Twelve coils in series magnetise the field of a small exciter. This is one of them.

- It sits on an insulated pole whose outside is 26 x 50 mm, with 5 mm corners. Flanges 18 mm apart reach 11 mm out from that surface.
- The inner flange's upper face lies 94 mm from the shaft's axis, and the next poles stand 30° to either side.
- The regulator supplies 2.5 A at full load, and the pole needs 500 ampere-turns.
- Hot alternator air, some vibration; resin impregnation follows.
- The coil must not stand out past its flanges.
- 4,800 a year.

500 ampere-turns at 2.5 A means 200 turns. In 0.85 mm enamelled copper wire the current density is 2.5 / 0.567 = 4.4 A/mm², moderate for a coil in moving air.

The coil fills the full 18 mm between the flanges and builds up 10 mm, so 1 mm of flange still stands past it. That section is 180 mm², and the copper takes 113 mm² of it. A fill of 63% can be wound on the pole without pressing.

Outside, the coil measures 46 x 70 mm with 15 mm corners, so the layers run parallel all the way round. At radius 94 mm, where the poles crowd together, 4 mm stays free between neighbours. Building further out would only close that gap and leave the turns unsupported.

CAD program (FreeCAD, mm):

```python
"""Exciter coil. On a pole that points along z; the twelve are wound from one wire."""

import FreeCAD as App
import Part
from FreeCAD import Vector

COIL_R = 4
WRAP_T = 1
EXCITER_Z = (485, 525)
EXCITER_BUILD = 11
EXCITER_POLES = (12, 24, 93, 116)  # count, width, radius of the shoe's back and of the yoke
EXCITER_WRAP_R = (EXCITER_POLES[2], EXCITER_POLES[3] - 3)


def coil_turn(wide, span, build, start, end):
    """A turn that lies build away from a pole, from start to end along z."""
    w = wide + 2 * build
    h = span[1] - span[0] + 2 * (COIL_R + build)
    block = Part.makeBox(w, h, end - start, Vector(-w / 2, -h / 2, start))
    corners = [e for e in block.Edges if e.BoundBox.ZLength > 1]
    return block.makeFillet(COIL_R + build, corners)


wide, (low, high) = EXCITER_POLES[1], EXCITER_WRAP_R
coil = coil_turn(wide, EXCITER_Z, EXCITER_BUILD, low + WRAP_T, high - WRAP_T)
result = coil.cut(coil_turn(wide, EXCITER_Z, WRAP_T, low, high))

Part.show(result)
```
